Two metal noses pinch a microplate from its short ends and so hold up the whole stack above it. Each needs a facing that grips.

The nose's face is flat, 42 mm wide and 8.5 mm high. It presses with 32 N on the plate's flange, which is 2.4 mm high and smooth polystyrene, and must carry 20 N downwards, half of a full stack. When the nose is drawn back, its face stands 66.2 mm from the stack's centre line, while the plate's side is at 63.9 mm; the plate must then pass freely.

Out of the machine, the stack rests on the nose's top edge instead, so nothing may stand above that edge. The racks are wiped with 70% ethanol. Quantity: 720 a year.

Carrying 20 N with 32 N of pressure takes a friction coefficient of at least 0.63. Bare metal on polystyrene will not give that; dry rubber should, but this has to be tested, also after wiping with ethanol.

The open gap is 66.2 - 63.9 = 2.3 mm. A 2 mm sheet leaves 0.3 mm for the plate to pass.

The pad is 40 x 8 mm. It keeps 1 mm inside the nose at each end and 0.5 mm at the bottom, and its top is flush with the nose, so a resting stack also bears on metal. The height of 8 mm lets the 2.4 mm flange meet rubber even if the stack stands a little high or low.

It is cut from flat NBR sheet, with 1 mm corners that are slow to peel, and bonded on. Over 320 mm² the bond sees only 0.06 MPa of shear.

The part in FreeCAD (millimetres):

```python
"""Gripper pad."""

import FreeCAD as App
import Part
from FreeCAD import Vector

TAB_Y = 21
TAB_END = 26
PAD_T = 2
GRIPPER_Z = 17.5

x0, x1 = -TAB_Y + 1, TAB_Y - 1
y0, y1 = GRIPPER_Z + 0.5, TAB_END

rubber = Part.makeBox(x1 - x0, y1 - y0, PAD_T, Vector(x0, y0, 0))
upright = [e for e in rubber.Edges if e.BoundBox.ZLength > PAD_T / 2]
rubber = rubber.makeFillet(1, upright)

result = rubber
Part.show(result)
```
